Intermediate shaft of a two-stage spur gear in a robot's elbow. Positions run along the shaft from the face where a spring's button presses on its end, at mid slide.
- Needle bearings, 14 mm bore, roll directly on it at 2 to 14 and 62 to 74.
- It is driven through a wheel with a 16 mm bore at 18 to 28, which must not slip.
- It drives a wheel of 119 teeth, module 1.5, profile shift −0.4, at 32 to 56, on a centre distance of 99 mm. That wheel's flanks lean by 1°, so its teeth thin toward the spring.
- The spring pushes with 75 N. The shaft slides up to 3 mm either way until both flanks bear. The far bore ends at 78.5.
- Torque: 21 N m rated, 63 N m peak, both ways.
- Runs in oil; 800 a year.

Thirteen teeth fit the 99 mm centre distance: 1.5 × (13 + 119) / 2. A shift of +0.4 balances the wheel's and thickens the small pinion's roots. The teeth are cut in one piece with the shaft, since little would be left of a separate pinion round a bore.

The flanks lean by 1° to match the wheel, and the teeth are 30 mm long, because the shaft slides 3 mm either way past the 24 mm wheel. At the thick end the flanks fall away over 2.7 mm, so that edge bears no load. The tips are cut down to 22.95 mm, which keeps a land on the thin ends.

The driven wheel is pressed onto 16.04 mm with a 5 × 5 key. Even the 13 mm left beside the key seat sees only 16 × 63,000 / (π × 13³) = 146 MPa of torsion at peak, with about 250 MPa of bending from the tooth load.

16MnCr5 is case-hardened, because needles and gear teeth run on it. Journals and wheel seat are ground. At 75.5 mm long, the shaft just uses its 3 mm of slide.

CAD program (CadQuery, mm):

```python
"""Elbow shaft."""

import math
import cadquery as cq

MODULE, TEETH, SHIFT = 1.5, 13, 0.4
TAPER = 1
PINION_RELIEF = 1.8  # modules long: at the thick end the flanks fall away again, so that its edge bears no load
TOPPING = 0.25  # modules off the tips of this pinion's teeth, so that their thin ends keep a land
KEY_5 = (5, 5, 10)
KEY_PRESS = 0.02  # the seat in the shaft is P9
KEY_FLOOR = 16 / 2 - 0.6 * KEY_5[1]
KEY_MIDDLE = 22.8
EDGE = 0.5
THICK, MIDDLE, THIN = 28, 44, 58  # the ends of the teeth, and where they have their nominal thickness
CREST = THICK + PINION_RELIEF * MODULE
TIP = MODULE * (TEETH + 2 + 2 * SHIFT)
TOPPED = TIP - 2 * TOPPING * MODULE


def polar(radius, angle):
    return radius * math.cos(math.radians(angle)), radius * math.sin(math.radians(angle))


def half_tooth(radius, thinning):
    """Half the angle that an involute tooth of 20 degrees takes up at a radius."""
    pressure, pitch = math.radians(20), MODULE * TEETH / 2
    roll = math.acos(min(pitch * math.cos(pressure) / radius, 1))
    thick = math.pi / 2 + 2 * SHIFT * math.tan(pressure) - thinning / MODULE
    return math.degrees(thick / TEETH + math.tan(pressure) - pressure - math.tan(roll) + roll)


def thinning(level):
    """How much thinner than nominal the teeth are at a place along them."""
    return 2 * (level - MIDDLE) * math.tan(math.radians(TAPER))


def tooth_gap(level, height):
    """The outline of the gap that belongs to a level, drawn at a height."""
    top = TIP / 2 + 0.1
    root = TIP / 2 - 2.25 * MODULE
    form = root + 0.45 * MODULE
    thinner = thinning(level)
    flank = [polar(radius, 180 / TEETH - half_tooth(radius, thinner)) for radius in (form, (2 * form + top) / 3, top)]
    foot = (root, flank[0][1] - 0.2 * (MODULE + min(thinner, 0)))
    other = [(x, -y) for x, y in flank]
    return (
        cq.Workplane("XY", origin=(0, 0, height))
        .moveTo(foot[0], -foot[1])
        .lineTo(*foot)
        .lineTo(*flank[0])
        .threePointArc(flank[1], flank[2])
        .lineTo(top + MODULE, 0)
        .lineTo(*other[2])
        .threePointArc(other[1], other[0])
        .close()
        .val()
    )


piece = (
    cq.Workplane("XZ")
    .polyline([
        (0, 0),
        (7 - EDGE, 0),
        (7, EDGE),
        (7, 17.5),
        (8.02 - EDGE, 17.5),
        (8.02, 17.5 + EDGE),
        (8.02, THICK),
        (TOPPED / 2 - EDGE, THICK),
        (TOPPED / 2, THICK + EDGE),
        (TOPPED / 2, THIN - EDGE),
        (TOPPED / 2 - EDGE, THIN),
        (7, THIN),
        (7, 75.5 - EDGE),
        (7 - EDGE, 75.5),
        (0, 75.5),
    ])
    .close()
    .revolve(360, (0, 0), (0, 1))
)

# DIN 6885 seat on the shaft's +X side
width, depth, length = KEY_5
key_seat = (
    cq.Workplane("YZ", origin=(KEY_FLOOR, 0, KEY_MIDDLE))
    .slot2D(length - KEY_PRESS, width - KEY_PRESS, 90)
    .extrude(depth)
)
piece = piece.cut(key_seat)

# The tooth gaps; the first lies on +X
cutter = cq.Workplane(obj=cq.Solid.makeLoft(
    [tooth_gap(2 * CREST - THICK, THICK), tooth_gap(CREST, CREST), tooth_gap(THIN, THIN)],
    True,
))
for k in range(TEETH):
    piece = piece.cut(cutter.rotate((0, 0, 0), (0, 0, 1), 360 * k / TEETH))

result = piece
```
